We need the front spring of a prosthetic foot, 1,500 a year. It carries the wearer from mid-step to toe-off. Measure from the shin axis (x = 0, toes toward −x) and the floor (z = 0).

It bolts up against a flat steel plate at z = 83.5 mm. The plate is 34 mm wide and runs from x = −29 to 29, and its front lower edge is rounded to 3 mm. Two M8 bolts pass through at x = 21, y = ±10. The heel spring is clamped flat beneath yours; below the joint it reaches forward to x = −26, so stay clear of it.

In front, your spring rests on a bed in the foot shell from x = −152 to −112, between cheeks 41.5 mm apart. Two ribs in the shell stop its tip at x = −150 and reach back over it to x = −142, so end just short of x = −150. Leave 4 mm over the floor for the sole. The load is 1,470 N upward at x = −128. It should give roughly 10 mm, and twice the load must leave no set. Expect damp and millions of steps.

The bending moment falls from the plate's nose to the toe, so an even leaf would carry dead steel in front. I forge one leaf in spring steel that thins from 6 mm at the bolts to 3 mm at the tip. Sheet can't do that without grinding.

At the nose, 1,470 N × 102 mm = 150 N m acts on 48 × 6² / 6 = 288 mm³, about 520 MPa. Halfway down the slope the sum is much the same, so the whole leaf works. Twice the load gives 1,040 MPa, which needs hardened steel; fatigue and the 10 mm of give are still to be tested. Spring steel rusts in the damp, and a rust pit can start a crack, so the hardened leaf is painted black. The plate's nose and the shell's bed can rub the paint through, so the fatigue test must run in the damp, with a painted leaf bolted to its plate and set in its shell.

The leaf runs flat under the plate, slopes down and turns up at the toe, with bends of 32 to 41 mm radius. Its edges have 5 degrees of forging draft. The plan therefore widens toward the front, yet the tip is only about 41 mm wide and fits the cheeks. Both 8.5 mm bolt holes lie far behind the nose, where little bending is left.

The model, in CadQuery:

```python
"""Toe spring."""

from math import radians, tan
import cadquery as cq

SNAP_PLAY = 0.15
M8 = (8, 1.25)
KEEL_TOP = 83.5
SPRING_Z = 77.5
FOOT_BOLT_X = 21
FOOT_BOLT_Y = (-10, 10)
TOE_REAR, TOE_TIP, TOE_WIDTHS, TOE_CORNERS, FORGE_DRAFT = 32, -150, (46, 54), (8, 13), 5  # widths and corners of its plan on top, at the rear and over the tip
TOE_FACES = [([(TOE_REAR, SPRING_Z), (-41, SPRING_Z), (-112, 1.5), (TOE_TIP, 9.5)], (32, 41)), ([(TOE_REAR, KEEL_TOP), (-43.5, KEEL_TOP), (-113, 5), (TOE_TIP, 12.5)], (38, 38))]
TOE_TAPER = (KEEL_TOP - TOE_FACES[1][0][-1][1]) * tan(radians(FORGE_DRAFT))  # what the draft takes off each side at the tip


def toe_side():
    """The toe spring's side view, drawn out across the foot."""
    (lower, _), (upper, _) = TOE_FACES
    side = cq.Workplane("XZ", origin=(0, 60, 0)).polyline(lower + upper[::-1]).close().extrude(120)
    for corners, radii in TOE_FACES:
        for (x, z), radius in zip(corners[1:-1], radii):
            side = side.edges(cq.selectors.NearestToPointSelector((x, 0, z))).fillet(radius)
    return side


def make_toe_forging():
    """One forged, tapered leaf. Its edges have the lower die's draft, so it narrows toward the sole."""
    (rear, front), tip = TOE_WIDTHS, TOE_TIP - TOE_TAPER + SNAP_PLAY
    plan = (
        cq.Sketch()
        .polygon([(TOE_REAR, -rear / 2), (TOE_REAR, rear / 2), (tip, front / 2), (tip, -front / 2), (TOE_REAR, -rear / 2)])
        .vertices(">X").fillet(TOE_CORNERS[0])
        .reset()
        .vertices("<X").fillet(TOE_CORNERS[1])
        .reset()
    )
    top = cq.Plane(origin=(0, 0, KEEL_TOP), xDir=(1, 0, 0), normal=(0, 0, -1))
    return cq.Workplane(top).placeSketch(plan).extrude(KEEL_TOP, taper=FORGE_DRAFT).intersect(toe_side())


bolt_holes = (
    cq.Workplane("XY", origin=(0, 0, SPRING_Z))
    .pushPoints([(FOOT_BOLT_X, y) for y in FOOT_BOLT_Y])
    .circle((M8[0] + 0.5) / 2)
    .extrude(KEEL_TOP - SPRING_Z)
)

result = make_toe_forging().cut(bolt_holes)
```
